Four gears in a row, 94 mm apart, stand out of the side of a robot's wrist and need an oil-tight cover. A 0.5 mm gasket lies in the joint. Heights count from the joint plane on the cover's side of it; x runs along the row from the front gear's centre. The gears are 98 mm across and reach 23 mm high; shaft ends reach 27.

On the front centre the cover also supports a shaft, through a 15 x 32 x 9 ball bearing from 31 to 40 mm that carries up to 450 N; that shaft ends at 43. M5 threads lie at (67, 0), (-345, 0), (30, ±60), (-60, ±65.5), (-150, ±64.5), (-235, ±63.5) and (-306, ±58.5), and 6 mm dowels at (-15, 68) and (-195, -63). Oil is filled and drained here, through M10 plugs. Make 400 a year.

The cover is a shallow bowl with a bearing seat, so I sand-cast it in A356 with the rim down, then face, bore and drill it.

It stands 48 mm high. The room inside follows the row of gears with 3 degrees of draft and still clears the rear gear by about 3.5 mm at its top. The roof is 11 mm thick. Over the front gear a 46 mm boss hangs from it and holds the bearing over 8 mm of its width; a 26 mm relief above gives the shaft's end 1 mm.

That bearing has to line up with the shaft, so the dowels place the cover. One fits a round hole, the other a slot that points at the first, which forgives small errors in their distance. The screw heads sink to 21 mm above the joint, so short screws do. Two tapped ports in the top take the plugs.

CAD program (CadQuery, mm):

```python
"""Gear cover."""

import math
import cadquery as cq

STOCK = 4  # machining stock on castings
CLEARANCE = {3: 3.4, 4: 4.5, 5: 5.5, 6: 6.6, 8: 9, 10: 11, 12: 13.5, 16: 17.5}
CAP_HEAD = {3: (5.5, 2.5), 4: (7, 3), 5: (8.5, 4), 6: (10, 5), 8: (13, 6), 10: (16, 8), 12: (18, 10), 16: (24, 14)}  # ISO 4762: head, socket
PLUG_L = 10
CHEEK_R = 82
GEAR_RIM = -140
GEAR_COVER_OUT = -188
GEAR_TAIL_R = 72
GEAR_ROOM_R = 54
GEAR_COVER_ROWS = [(-STOCK, GEAR_TAIL_R, CHEEK_R), (10, 70.5, 78), (27, 65, 66), (40, 52, 52), (48, 35, 35)]  # height, radius round the rear gear and round the front gear
SPUR_M = 2
SPUR_Z = 47
SPUR_FACE = 14
SPUR_L = 22
SPUR_STEP = SPUR_M * SPUR_Z
A5_CROSS = -3 * SPUR_STEP
SLEEVE_END = 121
A5_PLANE = SLEEVE_END + 42


def stadium(z, x0, r0, x1, r1):
    """Two circles on the x axis and their common tangents."""
    a = math.acos((r0 - r1) / (x1 - x0))
    p, q = [[(x + r * math.cos(a), s * r * math.sin(a)) for s in (1, -1)] for x, r in ((x0, r0), (x1, r1))]
    return (
        cq.Workplane("XY", origin=(0, 0, z))
        .moveTo(*p[0])
        .threePointArc((x0 - r0, 0), p[1])
        .lineTo(*q[1])
        .threePointArc((x1 + r1, 0), q[0])
        .close()
    )


def holes(z, points, d, height):
    """Round tools that rise from a height."""
    return cq.Workplane("XY", origin=(0, 0, z)).pushPoints(points).circle(d / 2).extrude(height)


GEAR_COVER_SCREWS = [(67, 0), (A5_CROSS - 63, 0)] + [(x, s * z) for s in (1, -1) for x, z in ((30, 60), (-60, 65.5), (-150, 64.5), (-235, 63.5), (-306, 58.5))]
GEAR_COVER_PINS = [(-15, 68), (-195, -63)]
COVER_H, GEAR_COVER_GRIP = GEAR_RIM - GEAR_COVER_OUT, 21
COVER_BEARING = A5_PLANE + SPUR_L - SPUR_FACE + GEAR_RIM
COVER_PLUGS = [(A5_CROSS - 10, -16), (-60, 20)]

skin = cq.Workplane(obj=cq.Solid.makeLoft([stadium(z, A5_CROSS, tail, 0, head).val() for z, tail, head in GEAR_COVER_ROWS]))

bearing_boss = (
    cq.Workplane("XZ")
    .polyline([(0, COVER_BEARING + 1), (23, COVER_BEARING + 1), (26, COVER_H), (0, COVER_H)])
    .close()
    .revolve(360, (0, 0, 0), (0, 1, 0))
)
room = (
    stadium(-STOCK - 1, A5_CROSS, GEAR_ROOM_R, 0, GEAR_ROOM_R + 2)
    .extrude(COVER_H - 6, taper=3)
    .faces(">Z")
    .edges()
    .fillet(15)
    .cut(bearing_boss)
)

part = skin.cut(room)

# the open face
part = part.cut(cq.Workplane("XY", origin=(A5_CROSS / 2 + 5, 0, -STOCK - 1)).box(440, 176, STOCK + 1, centered=(True, True, False)))

# the bearing seat and its relief
part = part.cut(holes(COVER_BEARING + 1, [(0, 0)], 32, 8.2)).cut(holes(COVER_BEARING + 1, [(0, 0)], 26, 12))

# a hole, and a slot that points at it
(pin_x, pin_y), (slot_x, slot_y) = GEAR_COVER_PINS
pin_angle = math.degrees(math.atan2(pin_y - slot_y, pin_x - slot_x))
part = part.cut(holes(0, [(pin_x, pin_y)], 6, 8))
part = part.cut(cq.Workplane("XY").center(slot_x, slot_y).slot2D(7, 6, pin_angle).extrude(8))

# clearance holes, counterbored for the screw heads
part = part.cut(holes(-1, GEAR_COVER_SCREWS, CLEARANCE[5], GEAR_COVER_GRIP + 1))
part = part.cut(holes(GEAR_COVER_GRIP, GEAR_COVER_SCREWS, CAP_HEAD[5][0] + 2, COVER_H - GEAR_COVER_GRIP))

# M10 ports for the oil plugs, spot-faced and open to the room
part = part.cut(holes(COVER_H - 1.5, COVER_PLUGS, 20, 3))
part = part.cut(holes(COVER_H - 1.5, COVER_PLUGS, 10, -(PLUG_L + 3)))

result = part
```
